When a robot overruns its full turn, this piece on the turning ring strikes a sliding steel finger and must take 135 kN along the circle without yielding. Measured from the turning axis and the underside of the ring's 487 mm flange, it can use a scallop in the rim, 38 mm wide, 36 high and cut in to radius 221, and four M12 places on a 458 mm circle at 10° and 30° to each side. Below the flange the ring is 415 mm across. The finger reaches in to radius 278, a fixed wall stands at 308 and, from radius 290 outward, a sill lies at least 36 mm below the flange; 200 are made a year.

Screws alone should not take a blow of 135 kN, so the force goes through a tenon and the screws hold only its moment. The tenon is 37.8 mm wide, 0.2 less than the scallop, and rises 20 mm into it. It bears on about 20 × 22 mm of the flange, rounded corner included: 307 N/mm². Until that corner beds in, the 11 mm flat beside it sees about twice as much.

I mill the dog from 42CrMo4 plate in two set-ups. The body is 34 mm thick and clears the sill by 2. A curved foot, 36 wide, follows the screw circle past all four M12 holes.

The arm is 40 wide and ends at radius 304, 4 short of the wall. Fillets of 24 mm join it to the foot. Where they end, the blow has a lever of about 24 mm: 135,000 × 24 / 9,067 = 357 N/mm², a little over half of the tempered steel's yield.

The part in CadQuery (millimetres):

```python
"""Stop dog. The z axis is the turning axis; the dog's underside is on z = 0 and the flange's on z = 34."""

import math
import cadquery as cq

CLEAR = 13.5  # M12
CASE_BOLT_CIRCLE, CASE_BOLT_FIRST = 458, 10
FLANGE_D = 487
SCALLOP_R = 19

DOG_T, DOG_W, DOG_R, DOG_ARC, TENON_H = 34, 40, 304, 33, 20


def polar(r, angle):
    return r * math.cos(math.radians(angle)), r * math.sin(math.radians(angle))


def scallop_size(less=0):
    return 2.4 * SCALLOP_R - less, 2 * SCALLOP_R - less, 0.6 * SCALLOP_R


DOG_HOLES = [polar(CASE_BOLT_CIRCLE / 2, k * CASE_BOLT_FIRST) for k in (-3, -1, 1, 3)]

foot = CASE_BOLT_CIRCLE / 2 - 2
inner, outer = foot - 18, foot + 18
end_x, end_y = polar(foot, DOG_ARC)
tip_x, tip_y = -18 * math.sin(math.radians(DOG_ARC)), 18 * math.cos(math.radians(DOG_ARC))

arm = (
    cq.Workplane("XY", origin=(foot, 0, 0))
    .box(DOG_R - foot, DOG_W, DOG_T, centered=(False, True, False))
    .edges("|Z and >X")
    .fillet(8)
)

dog = (
    cq.Workplane("XY")
    .moveTo(*polar(outer, -DOG_ARC))
    .threePointArc((outer, 0), polar(outer, DOG_ARC))
    .threePointArc((end_x + tip_x, end_y + tip_y), polar(inner, DOG_ARC))
    .threePointArc((inner, 0), polar(inner, -DOG_ARC))
    .threePointArc((end_x + tip_x, -end_y - tip_y), polar(outer, -DOG_ARC))
    .close()
    .extrude(DOG_T)
    .union(arm)
    .edges("|Z")
    .edges(cq.selectors.BoxSelector((outer - 5, -DOG_W / 2 - 1, -1), (outer + 5, DOG_W / 2 + 1, DOG_T + 1)))
    .fillet(24)
)

tenon_l, tenon_w, tenon_r = scallop_size(0.2)
tenon = (
    cq.Workplane("XY", origin=(FLANGE_D / 2, 0, 0))
    .box(tenon_l, tenon_w, DOG_T + TENON_H, centered=(True, True, False))
    .edges("|Z")
    .fillet(tenon_r)
)

holes = cq.Workplane("XY").pushPoints(DOG_HOLES).circle(CLEAR / 2).extrude(DOG_T + 1)

result = dog.union(tenon).cut(holes)
```
